A thin marker rod stands behind a robot's camera, and people will knock it. Design the piece that anchors it in the camera's mounting plate.

The plate is 3 mm plywood with a 4 mm hole; its front face is the datum. The rod is 1.6 mm wire. It starts 1 mm ahead of the datum, runs straight back through the hole to 12 mm behind the datum, and then bends up. Its tip stands 65 mm above the hole, and a knock there is about 1 N.

A circuit board lies 3 mm ahead of the plate. The rod goes in from behind and stays in for good. One piece a year.

A 1 N knock gives 65 N mm at the plate. Bare 1.6 mm wire in 3 mm of plywood would press on the hole's ends with about 65 x 6/(1.6 x 3²) = 27 MPa and soon work loose.

A flanged bush spreads that load. I turn it from 6061-T6 aluminium, which is light and quick to machine. The shank is 3.9 mm, a glue fit in the 4 mm hole. The flange is 9 mm across and is glued to the plate's front. At 1 mm thick it leaves 2 mm to the circuit board.

The shank is 11 mm long, so with the flange it holds 12 mm of wire and ends 1 mm before the rod's bend. The bore is 1.7 mm, which leaves 0.05 mm all round for glue. A 0.3 mm chamfer leads the shank into the plate.

The part in build123d (millimetres):

```python
"""Rod socket."""

from build123d import *

UP = (Align.CENTER, Align.CENTER, Align.MIN)
DOWN = (Align.CENTER, Align.CENTER, Align.MAX)
BUSH_FLANGE_T = 1
ROD_D = 1.6
SOCKET_HOLE, SOCKET_L, SOCKET_BORE = 4, 11, ROD_D + 0.1
SOCKET_D, SOCKET_FLANGE_D = SOCKET_HOLE - 0.1, 9  # the flange is glued to the plate behind the webcam
BUSH_CHAMFER = 0.3
d = SOCKET_D
length = SOCKET_L
flange_d = SOCKET_FLANGE_D
bore = SOCKET_BORE

with BuildPart() as bush:
    Cylinder(d / 2, length, align=UP)
    chamfer(bush.edges().filter_by(GeomType.CIRCLE).sort_by(Axis.Z)[-1], BUSH_CHAMFER)
    Cylinder(flange_d / 2, BUSH_FLANGE_T, align=DOWN)
    Hole(bore / 2)

result = bush.part
```
